Three posts hold a 50 kg geared motor on its 20 mm carrier plate at a distance from the 12 mm side plate of a welding positioner, and also locate it, since a pinion on its shaft must mesh truly with a large gear. From the side plate's inner face to the carrier is 83 mm, including shim rings (25 × 35 mm, 1 mm nominal, 0 to 2 mm in use) at the side plate; both plates have reamed 25 mm holes in line, and tools reach only their outer faces. Each post takes about 3.5 kN across its axis at rated load and 7 kN when the drive stalls, and the drive must hang on the posts while it is being fastened; 180 are needed a year.

Position comes from fits and strength from clamping. A spigot of 24.98 mm at each end enters the reamed holes, so the drive hangs in place before any bolt is in. The spigots are 11 mm long, less than the 12 mm plate, so a bolt's washer always pulls on the plate.

The body is 82 mm long, which with the nominal shim makes 83. It is 36 mm across. Held at both ends, it bends at stall with 7,000 × 83/2 = 290 N m; with a 16 mm hole its section modulus is 4,400 mm³, so the stress is 66 MPa. Free-cutting steel is enough for that and turns quickly.

An M16 thread 36 mm deep in each end takes a bolt from each plate's outer face. The bolt's head is 24 mm across flats and the hole 25 mm, so the washer under it is 40 mm across and 6 mm thick; an ordinary one, 30 × 3 mm, could dish into the hole and lose the clamping. A 14 mm hole joins the two threads.

CAD program (CadQuery, mm):

```python
"""Drive spacer."""

import cadquery as cq

HALF = 300
PLATE = 12
INNER = HALF - PLATE
DRIVE_X = -185
DRIVE_T = 20
SPACER_D = 36
POST_D = 25
POST_L = 11
POST_THREAD = 36
POST_SHIM = 1
SPACER_L = INNER + DRIVE_X - DRIVE_T - POST_SHIM

posts = (
    cq.Workplane("XY", origin=(0, 0, -POST_L))
    .circle((POST_D - 0.02) / 2)  # g6
    .extrude(SPACER_L + 2 * POST_L)
    .edges("<Z or >Z")
    .chamfer(1)
)

spacer = (
    cq.Workplane("XY")
    .circle(SPACER_D / 2)
    .extrude(SPACER_L)
    .edges("<Z or >Z")
    .chamfer(1)
    .union(posts)
    .faces(">Z")
    .workplane()
    .cboreHole(14, 16, POST_THREAD)
    .faces("<Z")
    .workplane()
    .cboreHole(14, 16, POST_THREAD)
)

result = spacer
```
